- A small quadcopter carries its 42 g battery strapped under a flat frame plate. This part lies between the two, stops the pack sliding and keeps it off the screw heads.
- Datum: plate underside, z = 0; x sideways, y towards the tail.
- Plate: 4 mm thick, with free 3 mm holes at (±8.7, −16.5) and (±4.4, 17). There is 3 mm of room above it.
- Screw heads, 3.5 mm across and 1.1 mm high, at (±10, ±10), (±9, 20.5) and (±11.4, −26.2).
- Strap: 15 mm wide, 0.7 mm thick. It crosses between this part and the pack, centred on y = 0, and rises through slots whose inner edges are at x = ±6.
- Pack: 61 mm long, 17 mm wide.
- Must stay on the plate when the pack is off, and come off without tools. Outdoor use.
- 5,000 a year.

Grip, cushioning and tool-free removal all point to one piece of rubber. I choose EPDM, which stands up to weather, and compression mould it.

The pack rests on two end cushions 2.2 mm thick, beyond y = ±13. That is twice the height of the screw heads. Between them the pad is only 1.0 mm thick, so the 0.7 mm strap passes under it and still leaves 0.5 mm to the pack. The middle narrows to 10.8 mm across, which keeps it 0.6 mm inside the strap slots, and the outline steps round the screw heads.

Four studs hold it. Their 2.9 mm necks fit the plate's 3 mm holes, and their 4.2 mm heads are pulled through and spring out on top. The heads taper to 2.3 mm at the tip so that they start easily, and they stand 1.2 mm above the plate, inside the 3 mm of room. On their own they can't be relied on to go in: the 1.2 mm tip is lost inside the 4 mm plate, so there is nothing to pull, and a rubber neck that is pushed instead swells and jams in its hole. So each stud has a pull tail on its tip, 2.3 mm thick and 15 mm long, which leaves 11 mm above the plate to grip. That is more than the 3 mm of room, so the pad goes on before the boards are mounted over the plate. The tails are cut off flush with the heads once the pad is on; it still comes off by hand, but a new one must then take its place, and the boards have to be lifted clear to fit it. A 6 x 30 mm window runs down the middle.

CAD program (build123d, mm):

```python
"""Battery pad. A grippy rubber mat under the plate; its four studs are pulled through until their heads spring out."""

import math
from itertools import pairwise
from build123d import *

DOWN = (Align.CENTER, Align.CENTER, Align.MAX)
SIDES = (1, -1)
PLATE_T = 4.0
PAD_T, CUSHION_T, CUSHION_Y = 1.0, 2.2, 13.0  # the cushions at its ends keep the pack off the screw heads
PAD_WINDOW = (6.0, 30.0, 2.0)  # width, length and corner radius
STUDS = [(8.7, -16.5), (4.4, 17.0)]
STUD_D, STUD_HEAD_D, STUD_HEAD_H = 3.0, 4.2, 1.2
TAIL_L = 15.0  # the pull tail on each stud, cut off flush with the head once the pad is on
PAD_OUTLINE = [(11.4, -20.5, 2.0), (11.4, -12.8, 2.0), (5.4, -11.5, 2.0), (5.4, 11.0, 2.0), (7.0, 13.0, 2.0), (7.0, 19.6, 2.0)]
BOARD = 26.0


def rounded(corners):
    """A flat face through corners (x, y, radius)."""
    edges, ends = [], []
    points = [Vector(x, y) for x, y, _ in corners]
    for k, (point, (_, _, radius)) in enumerate(zip(points, corners)):
        back, on = (points[k - 1] - point).normalized(), (points[(k + 1) % len(points)] - point).normalized()
        reach = radius / math.tan(math.radians(back.get_angle(on)) / 2) if radius else 0
        ends.append((point + back * reach, point + on * reach))
        if radius:
            edges.append(Edge.make_tangent_arc(ends[-1][0], -back, ends[-1][1]))
    edges += [Edge.make_line(a[1], b[0]) for a, b in pairwise(ends + ends[:1])]
    face = Face(Wire(edges))
    return face if face.normal_at().Z > 0 else -face


def both_sides(half):
    """The corners of a half outline, then those of its mirror image."""
    return half + [(-x, y, radius) for x, y, radius in reversed(half) if x]


def revolved(profile):
    """The solid that a profile of (radius, z) sweeps about Z."""
    return Solid.revolve(Face(Wire.make_polygon([(r, 0, z) for r, z in profile])), 360, Axis.Z)


def paired(x, y):
    return [(side * x, y) for side in SIDES]


STUD_HOLES = [hole for stud in STUDS for hole in paired(*stud)]

neck, head = STUD_D / 2 - 0.05, STUD_HEAD_D / 2
with BuildPart() as pad:
    with BuildSketch():
        add(rounded(both_sides(PAD_OUTLINE)))
        RectangleRounded(*PAD_WINDOW, mode=Mode.SUBTRACT)
    extrude(amount=-CUSHION_T)
    with Locations((0, 0, -PAD_T)):
        Box(BOARD, 2 * CUSHION_Y, CUSHION_T, align=DOWN, mode=Mode.SUBTRACT)
    with Locations(STUD_HOLES):
        add(revolved([(0, 0), (neck, 0), (neck, PLATE_T), (head, PLATE_T), (head, PLATE_T + 0.3), (neck - 0.3, PLATE_T + STUD_HEAD_H),
                      (neck - 0.3, PLATE_T + STUD_HEAD_H + TAIL_L), (0, PLATE_T + STUD_HEAD_H + TAIL_L)]))

result = pad.part
```
